In the over-centre latch of an outdoor box door, this piece ties the hand lever to the box. It turns on a 4 mm pin between two box lugs whose inner faces lie 21.2 mm below and 21.9 mm above the latch's centre. A second 4 mm pin, parallel and 12 mm away, carries the lever's 28.5 mm wide barrel, centred. Each pin is kept by a 0.6 mm clip beside the upper face of the piece it passes, which needs a 0.9 mm gap. When shut, the piece rests on two ribs, 15.5 to 17.5 mm either side of the centre, and is pressed lengthwise with up to 135 N; as it passes dead centre, this rises for a moment to about 225 N. The yearly need is 20,000.

Two cheeks joined by a tube leave the middle free for the lever's barrel. The tube runs round the box pin, 8 mm thick, and keeps the cheeks parallel.

The whole is 41.5 mm wide, which gives about 0.5 mm of play below and 1.1 mm for the clip above. For the same reason the upper cheek is 5.35 mm thick and the lower one 6 mm: the lever pin's clip sits against the upper one. Both cheeks reach over the ribs that stop the link.

It is injection moulded in PC V0, parted through both bores, with slides from the ends to core them at 4.2 mm. Pockets between the pins leave a 2 mm web, so the section stays even.

At 135 N the thinner cheek's bearing pressure is about 68 / (4 × 5.35) = 3 MPa, and 5 MPa for a moment at dead centre, which is light for PC.

CAD program (build123d, mm):

```python
"""Latch link."""

from math import radians, tan
from build123d import *

WIDTH = 190
DRAFT = 1
PLAY = 0.25
SIDES = (1, -1)
PIN_FREE = 4.2
RING_GAP = 0.9
LUG_T = 5
LUG_SPAN = 52
LINK_L, LINK_R, CHEEK_T = 12, 4, 6
LINK_W = LUG_SPAN - 2 * LUG_T - 2 * PLAY
CUT = Mode.SUBTRACT
ORIGIN = [(0, 0)]


def block(w, h, z0, z1, r=0, at=ORIGIN, taper=DRAFT, mode=Mode.ADD):
    """A block with corners r that narrows from z0 to z1."""
    with BuildPart(mode=Mode.PRIVATE) as one:
        with BuildSketch(Plane.XY.offset(z0)):
            RectangleRounded(w, h, r) if r else Rectangle(w, h)
        extrude(amount=z1 - z0)
        if taper:
            draft(one.faces().sort_by(Axis.Z)[1:-1], Plane((0, 0, z0), z_dir=(0, 0, z1 - z0)), taper)
    with Locations(*at):
        add(one.part, mode=mode)


def lug(profile, width, ys, parting, slant=0, mode=Mode.ADD):
    """An XZ profile made wide along Y, its ends drafted both ways from Z = parting."""
    with BuildPart(mode=Mode.PRIVATE) as one:
        extrude(profile.sketch, width, both=True)
        with BuildSketch(Plane.YZ.rotated((0, slant, 0))):
            tip = width / 2 / tan(radians(DRAFT))
            Polygon((-width / 2, parting), (0, parting - tip), (width / 2, parting), (0, parting + tip), align=None)
        extrude(amount=WIDTH, both=True, mode=Mode.INTERSECT)
    with Locations(*[(0, y) for y in ys]):
        add(one.part, mode=mode)


def cheeks(span, thickness):
    """Width and Y of two eyes; the upper one is thinner, to leave room for its pin's clip."""
    return [(width, j * (span - width) / 2) for j, width in zip(SIDES, (thickness + PLAY - RING_GAP, thickness))]


def bore(d, length, at, mode=CUT):
    """Cylinders along Y."""
    with Locations(*at):
        Cylinder(d / 2, length, rotation=(90, 0, 0), mode=mode)


with BuildPart() as link:
    with BuildSketch(Plane.XZ, mode=Mode.PRIVATE) as cheek:
        with Locations((LINK_L / 2, 0)):
            SlotCenterToCenter(LINK_L, 2 * LINK_R)
    for width, y in cheeks(LINK_W, CHEEK_T):
        lug(cheek, width, [y], 0)
        for k in SIDES:  # cored between the pins
            block(4, 2.5, k * LINK_R, k * 1, 1, [(LINK_L / 2, y)], mode=CUT)
    bore(2 * LINK_R, LINK_W - CHEEK_T, ORIGIN, Mode.ADD)
    bore(PIN_FREE, LINK_W, [(0, 0), (LINK_L, 0)])

result = link.part
```
